A screen sits behind the curved front of a planter, and this part covers it. It should hide the inside when the screen is dark, and stand wiping and splashes.

Origin on the table, y to the rear, z up. The shell has a recess 65.5 wide and 43.5 high with bowed sides, centred at z 66, 1.3 deep under the skin, with a 2.5 ledge all round. Its side walls point at (0, 20, 60), and a bevel in the outermost 0.7 widens it by about 0.6 a side at the skin. The outer face must carry on the shell's skin: on the centre line y −50.8, −47.4 and −35.1 at z 44.3, 66 and 87.8, and y −41.0 at the side edges at z 66.

A small light pipe, 2.5 in diameter with a 3.6 flange behind, passes through at z 48, its flange face at y −49.1; the ledge has a notch 5 wide there. We build 60,000 a year.

Polycarbonate is clear and tough, and a smoke tint hides the bay while a lit screen shows through. It is injection moulded in a mirror-polished tool, because any tool mark would show against the picture. Bare polycarbonate is soft, though, and soil grit on a cloth will scratch it, so bare it would not stand wiping. The outer face therefore gets a clear acrylic hard coat, about 0.005 mm thick, sprayed on after moulding and cured under UV light. The back is masked, so that the adhesive grips bare polycarbonate.

The sheet is 1.2 mm thick and follows the skin, which leaves 0.1 mm of the recess for adhesive. Its edge keeps 0.15 mm of play all round and follows the recess's fanned walls, so it enters from the front and the gap stays even up to the recess's bevel, where it opens to about 0.75 mm at the skin.

The light pipe gets a 2.7 mm hole. Round it the back is built up to a small flat seat, 4.2 mm across, because the pipe's flange is flat and the window is curved.

The part in build123d (millimetres):

```python
"""Window."""

import functools
import math
from build123d import *

SEAM = 39
UPPER = ((SEAM, 50, -51, 63, 0, 2.9, 2.6), (58, 49.6, -50.6, 62.6, 0, 2.9, 2.6), (76, 48.6, -47.1, 61.2, 1, 2.9, 2.6),
         (84, 44.7, -40.1, 59, 3, 2.7, 2.5), (90, 38.4, -34.9, 52, 5, 2.4, 2.3), (92, 33.3, -27.5, 40, 6, 2.1, 2.1))
WINDOW_W, WINDOW_H, WINDOW_Z, WINDOW_FULL = 65.5, 43.5, 66, (3.1, 3.4)
WINDOW_T = 1.2
WINDOW_PLAY = 0.15
WINDOW_APEX = Vector(0, 20, 60)  # the walls of the window's seat fan out from here
DOT_D = 2.5
DOT_Z = 48
DOT_FLANGE = 3.6
DOT_L = 1.4


def row_at(rows, t):
    """The outline's sizes at t, from 0 at the seam to 1 at the top or base."""
    while len(rows) > 1:
        rows = [[a + (b - a) * t for a, b in zip(p, q)] for p, q in zip(rows, rows[1:])]
    return rows[0]


def skin_point(rows, t, angle):
    z, half, front, back, widest, full_front, full_back = row_at(rows, t)
    across, along = math.sin(angle), math.cos(angle)
    length, full = (back - widest, full_back) if along > 0 else (widest - front, full_front)
    reach = (abs(across) ** full + abs(along) ** full) ** (-1 / full)
    return Vector(half * reach * across, widest + length * reach * along, z)


def skin_normal(rows, t, angle):
    around = skin_point(rows, t, angle + 0.001) - skin_point(rows, t, angle - 0.001)
    onward = skin_point(rows, t + 0.001, angle) - skin_point(rows, t - 0.001, angle)
    return onward.cross(around).normalized() * (1 if rows is UPPER else -1)


ANGLES = [math.radians(50 + 10 * k) for k in range(36)]


def closed_curve(points, pattern):
    """A smooth closed curve through the points, paced like the pattern."""
    pace = [0]
    for a, b in zip(pattern, pattern[1:] + pattern[:1]):
        pace.append(pace[-1] + (b - a).length)
    return Wire([Edge.make_spline(points, periodic=True, parameters=[p / pace[-1] for p in pace])])


def skin_section(rows, t, depth):
    """The level outline that lies depth under the skin."""
    drop = depth * skin_normal(rows, t, math.pi / 2).Z if t else 0
    points = []
    for angle in ANGLES:
        normal = skin_normal(rows, t, angle)
        outward = Vector(normal.X, normal.Y, 0)
        points.append(skin_point(rows, t, angle) - Vector(0, 0, drop) - outward * ((depth - drop * normal.Z) / outward.length ** 2))
    return closed_curve(points, [skin_point(UPPER, 0, angle) for angle in ANGLES])


@functools.cache
def body(rows, depth=0):
    """The upper or lower half as a solid, depth under the skin."""
    return Solid.make_loft([skin_section(rows, k / 10, depth) for k in range(11)])


def on_face(x, z):
    """The point of the upper front that lies at x and z."""
    low, high = 0, 1
    for _ in range(40):
        t = (low + high) / 2
        low, high = (t, high) if row_at(UPPER, t)[0] < z else (low, t)
    _, half, front, _, widest, full, _ = row_at(UPPER, t)
    return Vector(x, widest + (front - widest) * (1 - abs(x / half) ** full) ** (1 / full), z)


def window_outline(grow):
    """Points on the skin round the window, grow outside its edge."""
    points = []
    for angle in ANGLES:
        across, up = math.sin(angle), math.cos(angle)
        full = WINDOW_FULL[up < 0]
        reach = (abs(across) ** full + abs(up) ** full) ** (-1 / full)
        slant = 1 - 0.35 * max(reach * up, 0) ** 2  # the brow leans back, so its margins look narrower
        points.append(on_face((WINDOW_W / 2 + grow) * reach * across, WINDOW_Z + (WINDOW_H / 2 + grow * slant) * reach * up))
    return points


@functools.cache
def window_cone(grow, bevel=0):
    """The window's outline as a cone through the front wall, with or without a bevel at the skin."""
    outline = window_outline(grow)
    at_y = lambda points, y: [WINDOW_APEX + (p - WINDOW_APEX) * ((y - WINDOW_APEX.Y) / (p.Y - WINDOW_APEX.Y)) for p in points]
    lifted = lambda points, by: [p + (p - WINDOW_APEX).normalized() * by for p in points]
    if bevel:
        mouth = lifted(window_outline(grow + bevel), 0.5)
        rings = [at_y(outline, -22), lifted(outline, -0.7), mouth, [Vector(p.X, -70, p.Z) for p in mouth]]
    else:
        rings = [at_y(outline, -22), at_y(outline, -60)]
        outline = rings[0]
    return Solid.make_loft([closed_curve(ring, outline) for ring in rings], ruled=True)


DOT_SEAT = on_face(0, DOT_Z).Y + DOT_L


def window_blank():
    """The window before its front is shaped: its outline, its inside, and the seat of the light pipe."""
    seat = Plane.XZ.offset(-DOT_SEAT) * Pos(0, DOT_Z)
    with BuildPart() as blank:
        add(window_cone(-WINDOW_PLAY))
        add(body(UPPER, WINDOW_T), mode=Mode.SUBTRACT)
        with BuildSketch(seat):
            Circle(DOT_FLANGE / 2 + 0.3)
        extrude(amount=DOT_L / 2)
        with BuildSketch(seat):
            Circle(DOT_D / 2 + 0.1)
        extrude(amount=3, both=True, mode=Mode.SUBTRACT)
    return blank.part


with BuildPart() as window:
    add(window_blank())
    add(body(UPPER), mode=Mode.INTERSECT)  # the outer face, which alone gets the hard coat

result = window.part
```
